Design the soft grip surface for the palm of a powered glove. The fingers press a tube against it with up to 20 N together.

It lies on a sewn canvas patch. X runs toward the elbow, Y toward the thumb. Four tendon lines cross the patch, from wrist to knuckle:
- (−75.2, 17.5) to (−157.5, 34.4)
- (−68.9, 7.0) to (−162.9, 8.1)
- (−79.1, −13.1) to (−162.9, −17.3)
- (−75.0, −27.0) to (−149.9, −44.6)

Each line runs in a 2 mm tube that lies on the patch. From 1 mm inside each wrist end it is covered by a nylon guide, 10 mm wide, 8 mm long and 3 mm high. Each mouth is a ceramic eyelet of 0.8 mm bore, whose flange, 3 mm across and 1 mm thick, lies before the guide. From the wrist mouths the 0.5 mm lines rise straight to the actuator frame: to X −1, 21.7 mm higher, at Y 18 for the first two and Y −18 for the others. The mouths must stay open, and nothing may rub on the line.

Room: X −142 to −62, Y −55 to 60. Below Y −13 the next cushion starts at X −138. Ten a year.

Silicone grips a smooth tube and follows the palm. Poured straight onto the sewn patch, it fills the space round every guide and tube, so the pad needs no fitted grooves and no glue. The glove under the patch is coated with nitrile, which can stop silicone from curing, so that coating is sealed first. A simple mould is enough for ten a year.

The guides stand 3 mm high, so the pad is 4 mm thick and covers them by about 1 mm. A shallow hollow, 44 mm across and 1 mm deep, gives a round object a place to settle. It lies clear of the guides, and about 1 mm of silicone remains over the tubes at its deepest point.

During casting, plugs 3.1 mm wide keep the line mouths open. At the wrist they stand higher than the pad, so that they leave slots, open at the top, from each guide to the border. Under a round roof the first line would rub on the silicone. The pad runs 3.5 mm past its mouth, and there the rising line is 1.26 mm off the opening's axis; with half its thickness, 0.25 mm, and its play in the eyelet, 0.15 mm, it needs 1.66 mm, and a round opening 3.1 mm across has 1.55 mm. Only 0.7 mm of the 1.26 mm is sideways, so in the slot the line needs 1.1 mm of the 1.55 mm on that side. The upper edge is rounded to 1.2 mm, so that an object slides over it without catching. A 5 mm notch is cut into the border on the thumb side.

The part in build123d (millimetres):

```python
"""Palm pad. Its origin lies on top of the patch, at the brief's X -104 and Y 0; Z points out of the palm."""

import math
from build123d import *

GLUE_PLAY = 0.1
FINGER_Z = -18
FINGERS = {  # knuckle X and Y, spread and roll toward the thumb, proximal phalanx, middle phalanx, slider, palm liner
    "index": (-167, 35, 23, 15, "long", "short", "A", "medium"),
    "middle": (-172, 8, 6, 5, "long", "long", "A", "long"),
    "ring": (-172, -17, -5, -5, "long", "long", "B", "medium"),
    "little": (-159, -45.5, -15, -7, "short", "short", "B", "short"),
}
FINGER_R = 11
RING_STRETCH = 0.2
BAND_T = 0.6
BAND_R = FINGER_R - RING_STRETCH
EYELET_D = 2
EYELET_L = 6
EYELET_FLANGE_D = 3
EYELET_FLANGE_T = 1
EYELET_SEAT_D = EYELET_D + GLUE_PLAY
EYELET_ROOF = 0.9
TENDON_R = BAND_R + BAND_T + EYELET_D / 2
GUIDE_W = 10
GUIDE_L = 8
GUIDE_CROWN_R = 8
GUIDE_CORNER_R = 1.5
PALM_Z = -6.7
PATCH_T = 1
PAD_T = 4
PAD_EDGE = 1.2
PAD_Z = PALM_Z + PATCH_T
PAD_OUTLINE = (
    (-141, 47, 2), (-132, 50, 10), (-123, 56, 6), (-111, 54, 20), (-100, 48, 20), (-92, 45, 6), (-79, 31, 30), (-67, 9, 10), (-69, -1, 10),
    (-76, -13, 8), (-72, -26, 10), (-75, -37, 3), (-100, -45, 30), (-110, -51, 8), (-122, -50, 30), (-136, -46, 2), (-138, -9, 60),
)
PAD_AT = (-104, 0)
HOLLOW_AT, HOLLOW_D, HOLLOW_DEPTH = (-8, 14), 44, 1
PAD_NOTCH_AT, PAD_NOTCH_D = (22, 34), 5
TENDON_ENTRY = {"index": (-75, 17.5), "middle": (-69, 7), "ring": (-78, -13), "little": (-75, -27)}
KNUCKLE_MOUTH = -9  # from the knuckle, clear of the soft ring on the finger in a fist
LINER_L = {"long": 82, "medium": 72, "short": 65}


def outline(corners):
    """A flat face through corners (x, y, radius), each rounded with a true arc."""
    arcs = []
    for k, (x, y, radius) in enumerate(corners):
        here = Vector(x, y)
        a, b = (Vector(*corners[(k + step) % len(corners)][:2]) - here for step in (-1, 1))
        half = math.radians(a.get_angle(b)) / 2
        run = min(radius / math.tan(half), 0.45 * min(a.length, b.length))
        a, b = a.normalized(), b.normalized()
        arcs.append((here + a * run, here + (a + b).normalized() * run * (1 - math.sin(half)) / math.cos(half), here + b * run))
    edges = [e for arc, after in zip(arcs, arcs[1:] + arcs[:1]) for e in (Edge.make_three_point_arc(*arc), Edge.make_line(arc[2], after[0]))]
    return Face(Wire(edges))


def finger_frame(finger):
    x, y, spread, roll = FINGERS[finger][:4]
    return Pos(x, y, FINGER_Z) * Rot(0, 0, 180 - spread) * Rot(roll, 0, 0)


def finger_point(finger, x, y=0, z=0):
    return (finger_frame(finger) * Pos(x, y, z)).position


def palm_run(finger):
    """The two mouths between which a tendon runs straight under the pad, at the wrist and at the knuckle."""
    at_knuckle, z = finger_point(finger, KNUCKLE_MOUTH, 0, TENDON_R), PAD_Z + EYELET_D / 2
    end = Vector(at_knuckle.X, at_knuckle.Y, z)
    return end + (Vector(*TENDON_ENTRY[finger], z) - end).normalized() * (LINER_L[FINGERS[finger][7]] + 2 * EYELET_L), end


def guide_places(finger):
    """At the wrist and at the knuckle, behind the eyelet's flange: z along the line into the guide, y out of the palm."""
    start, end = palm_run(finger)
    return [Location(Plane(a, x_dir=Vector(0, 0, 1).cross(b - a), z_dir=b - a)) * Pos(0, 0, EYELET_FLANGE_T) for a, b in ((start, end), (end, start))]


def tunnel(d, start, end, rise=0):
    """The room for something round that lies along z, open toward -y. With a rise, its top is so much higher."""
    with BuildPart() as room:
        with BuildSketch(Plane.XY.offset(start)):
            SlotCenterPoint((0, (rise - d) / 2), (0, rise), d)
        extrude(amount=end - start)
    return room.part


def guide_body():
    with BuildPart() as body:
        with BuildSketch():
            with Locations((0, EYELET_SEAT_D / 2 + EYELET_ROOF - GUIDE_CROWN_R)):
                Circle(GUIDE_CROWN_R)
            with Locations((0, -EYELET_D / 2)):
                Rectangle(GUIDE_W, GUIDE_W, align=(Align.CENTER, Align.MIN), mode=Mode.INTERSECT)
        extrude(amount=GUIDE_L)
        fillet(body.edges().filter_by(Axis.Y), GUIDE_CORNER_R)
    return body.part


def cushion(corners, origin, thickness):
    with BuildPart() as soft:
        extrude(outline([(x - origin[0], y - origin[1], r) for x, y, r in corners]), amount=thickness, dir=(0, 0, 1))
        fillet(soft.edges().group_by(Axis.Z)[-1], PAD_EDGE)
    return soft.part


def line_rooms(origin):
    """What lies on the patch when a cushion is cast, seen from that cushion's origin: guides, liners, and plugs that keep the mouths open."""
    body, shift = guide_body(), Pos(-origin[0], -origin[1], -PAD_Z)
    plugs = [tunnel(EYELET_FLANGE_D + GLUE_PLAY, -GUIDE_L, 0, rise) for rise in (PAD_T, 0)]  # at the wrist the line rises, so that plug stands out of the pad
    liners = [shift * guide_places(f)[0] * tunnel(EYELET_SEAT_D, EYELET_L, EYELET_L + LINER_L[FINGERS[f][7]] - 2 * EYELET_FLANGE_T) for f in FINGERS]
    return liners + [shift * place * room for f in FINGERS for place, plug in zip(guide_places(f), plugs) for room in (body, plug)]


def palm_pad_blank():
    blank, radius = cushion(PAD_OUTLINE, PAD_AT, PAD_T), (HOLLOW_D**2 / 4 + HOLLOW_DEPTH**2) / (2 * HOLLOW_DEPTH)
    with BuildPart() as pad:
        add(blank)
        with Locations((*HOLLOW_AT, PAD_T - HOLLOW_DEPTH + radius)):
            Sphere(radius, rotation=(90, 0, 0), mode=Mode.SUBTRACT)
        with Locations(PAD_NOTCH_AT):
            Hole(PAD_NOTCH_D / 2)
    return pad.part


blank = palm_pad_blank()
origin = PAD_AT

rooms = line_rooms(origin)
with BuildPart() as soft:
    add(blank)
    add(rooms, mode=Mode.SUBTRACT)

result = soft.part
```
